A rover's bogie swings on two ball bearings of 12.7 mm bore, their middles 28.9 mm apart, and this part is what their inner rings sit on. An M8 stud runs through its centre and clamps a link of the rocker against each end, so the part also keeps the two links apart. The bogie's body between them is 38.1 mm wide, and a 0.9 mm nylon washer lies on each side of it with 0.1 mm of play. With a caught wheel pushed by 84 N, 70 mm outside the bogie's middle, a bearing sees up to about 250 N. It swings some 75° in all, in dry outdoor air. Forty a year.

The stud's clamping must go through this part and not through the bearings, so it is a sleeve that stands still with the links. Its length is 38.1 + 2 x (0.9 + 0.1) = 40.1 mm. The ends are faced square, because the links take their alignment from them.

The outside is ground to 12.69 mm, 0.01 mm under the bearings, so that it slides in by hand without rattling. The bore is 8.2 mm, which lets the M8 stud pass and leaves 2.2 mm of wall. The bearings sit 5.6 mm from the ends, so the bending is only about 1.4 N m, or 8 MPa.

Stainless 303 turns freely and needs no coating that would upset the fit. The outer edges have 0.3 mm chamfers to enter the bearings.

CAD program (build123d, mm):

```python
"""Bogie shaft."""

from build123d import *

PITCH = 19.05
LEAD_IN = 0.3
SLIDE = 0.01                                   # a ground shaft is that much under its bearing (g6)
TUBE_D = 12.7
SHIM_T = 1
BOGIE_SHAFT_L = 2 * (PITCH + SHIM_T)           # a sleeve between the rocker's links
STUD_HOLE = 8.2


def rims(part, d, *heights):
    """The round edges of that diameter about the z axis, at those heights."""
    return [e for e in part.edges().filter_by(GeomType.CIRCLE)
            if abs(e.radius - d / 2) < 1e-4 and any((e.arc_center - Vector(0, 0, z)).length < 1e-4 for z in heights)]


def sleeve(bore, d, length):
    with BuildPart() as piece:
        with BuildSketch():
            Circle(d / 2)
            Circle(bore / 2, mode=Mode.SUBTRACT)
        extrude(amount=length)
    return piece.part


with BuildPart() as shaft:
    add(sleeve(STUD_HOLE, TUBE_D - SLIDE, BOGIE_SHAFT_L))
    chamfer(rims(shaft, TUBE_D - SLIDE, 0, BOGIE_SHAFT_L), LEAD_IN)

result = shaft.part
```
